- The rear half of a drone's camera housing. The camera tilts on it from level to 60 degrees down, set by hand.
- Datum: centre of the tilt axis (y); the lens looks along -x, z is up.
- Bearings: 2.7 mm bores from y = ±11.5 to ±12.5. Inside them, seats of 4.1 mm hold friction rings, 2.5 mm bore and 1 mm cord, from y = ±10.35. Bearings and seats are split at z = 0: the camera is laid in from above, and a cover closes them.
- Fixed pads from x = 10 to 12.5, y = ±4.5 to ±7.5, top at z = -2.8, must stop the level camera.
- Front half: joint at x = -2, 19.1 x 19.2 mm outside, bevelled corners lying 10.47 mm from the lens axis inside. It has no locating features.
- A ribbon with a stiff end 12.5 mm wide leaves to the rear.
- Glued shut; mould without side cores; the lens is the foremost point of the 56 g drone, so a bump at 1 m/s that stops within 1 mm puts about 28 N on it.
- Yearly need: 200,000.

The camera must turn close in front of fixed pads, so I make the back a surface of revolution about the tilt axis, 9.6 mm in radius. Its gap to the pads, about 0.8 mm, then stays the same at every angle.

ABS suits a glued housing, and it lets me mould the pins in one with the shell. They are 2.5 mm thick and end at y = ±12.3. A 5 mm collar reaches to y = ±10.2 and keeps each friction ring in its seat. In the bump each pin takes 14 N about 1.7 mm beyond the collar: 24 N mm, or 16 MPa in bending, where ABS yields near 40 MPa. At 1.6 m/s, with the same stop, the pins would reach that.

Two lugs reach back to x = 11.8 and rest on the pads when the camera is level. They lift away as it tilts down.

Four tongues in the corners enter the front half with at most 0.07 mm of play and locate it both ways. The ribbon's end is threaded out through a slot of 13.3 x 1.2 mm. The mould parts through the pins and opens along the lens axis.

The model, in CadQuery:

```python
"""Camera back."""

import math
import cadquery as cq

DRAFT = 0.7
SIDES = (-1, 1)
SLOT_HALF = 10.35
HEAD_W, HEAD_H, HEAD_BEVEL, HEAD_WALL = 19.1, 19.2, 2.8, 1.1
HEAD_SPLIT = -2
PIN_D, PIN_L, COLLAR_D, COLLAR_Y = 2.5, 2.75, 5, SLOT_HALF - 0.15
LUG_Y, LUG_W, LUG_H, LUG_TIP, LUG_UNDER = 5.8, 2, 2.4, 11.8, 2.8  # stops of the level camera
RIBBON_Z, RIBBON_TAIL = -4.2, 12.5  # the stiff end of a ribbon of 24 ways at 0.5 mm


def rib(x0, x1, y0, y1, z_end, z_root):
    """A rib of the given plan at its free end, that grows with the draft toward its root."""
    grow = abs(z_root - z_end) * math.tan(math.radians(DRAFT))
    length, width = abs(x1 - x0) + 2 * grow, abs(y1 - y0) + 2 * grow
    root = cq.Plane(
        origin=((x0 + x1) / 2, (y0 + y1) / 2, z_root),
        xDir=(1, 0, 0),
        normal=(0, 0, math.copysign(1, z_end - z_root)),
    )
    return cq.Workplane(root).rect(length, width).extrude(abs(z_end - z_root), taper=DRAFT)


def block(x0, x1, y0, y1, z0, z1):
    return cq.Workplane("XY", origin=(x0, y0, z0)).box(x1 - x0, y1 - y0, z1 - z0, centered=False)


def across(outline, y0, y1):
    """A side outline of (x, z) points, extruded from y0 to y1."""
    return cq.Workplane("XZ", origin=(0, y0, 0)).polyline(outline).close().extrude(y0 - y1)


def head_back(inset):
    """The round back of the camera, turned about the pivot, and its short straight skirt."""
    r, y, bevel = HEAD_H / 2 - inset, HEAD_W / 2 - inset, HEAD_BEVEL - 0.6 * inset
    sides = (
        cq.Workplane("XY")
        .polyline([(0, -y), (r + 1, 0.13 - y), (r + 1, y - 0.13), (0, y)])
        .close()
        .extrude(r + 1, both=True)
    )
    skirt = cq.Workplane("YZ").rect(2 * y, 2 * r).extrude(HEAD_SPLIT).edges("|X").chamfer(bevel)
    return (
        cq.Workplane("YZ")
        .polyline([(-y - 1, 0), (y + 1, 0), (y + 1, r - bevel - 1), (y - bevel, r), (bevel - y, r), (-y - 1, r - bevel - 1)])
        .close()
        .revolve(180, (0, 0, 0), (1, 0, 0))
        .intersect(sides)
        .union(skirt)
    )


def lying(part, angle=0):
    """Turns a rib about z, then lays its height along x."""
    return part.rotate((0, 0, 0), (0, 0, 1), angle).rotate((0, 0, 0), (0, 1, 0), 90)


back = head_back(0)
for s in SIDES:  # lugs that stop the level camera
    back = back.union(lying(rib(LUG_UNDER - LUG_H, LUG_UNDER - 0.02, s * LUG_Y - LUG_W / 2, s * LUG_Y + LUG_W / 2, LUG_TIP, 7.5)))
pins = cq.Workplane("XZ").circle(PIN_D / 2).extrude(HEAD_W / 2 + PIN_L, both=True)
collars = (
    cq.Workplane("XZ")
    .circle(COLLAR_D / 2)
    .extrude(COLLAR_Y, both=True)
    .cut(block(HEAD_SPLIT - COLLAR_D, HEAD_SPLIT, -COLLAR_Y - 1, COLLAR_Y + 1, -COLLAR_D, COLLAR_D))
)
back = back.union(collars).union(pins)
back = back.faces("<Y or >Y").edges().chamfer(0.3)
back = back.cut(head_back(HEAD_WALL))

corner = (HEAD_W / 2 + HEAD_H / 2 - 1.4 * HEAD_WALL - HEAD_BEVEL) / math.sqrt(2)  # inside the bevels
tongue = [(corner - 1, HEAD_SPLIT), (corner - 0.07, HEAD_SPLIT), (corner - 0.07, HEAD_SPLIT - 1.1), (corner - 0.35, HEAD_SPLIT - 1.5), (corner - 1, HEAD_SPLIT - 1.5)]
mid_wall = head_back(HEAD_WALL / 2)
for angle in range(45, 360, 90):  # one enters each corner of the front half, and they locate it both ways
    root = lying(rib(corner - 1, corner + 0.4, -1, 1, HEAD_SPLIT, 7), angle).intersect(mid_wall)
    back = back.union(root.union(lying(across(tongue, -1, 1), angle)))

back = back.cut(block(5, 11, -RIBBON_TAIL / 2 - 0.4, RIBBON_TAIL / 2 + 0.4, RIBBON_Z - 0.6, RIBBON_Z + 0.6))  # the ribbon's end is threaded out here

result = back
```
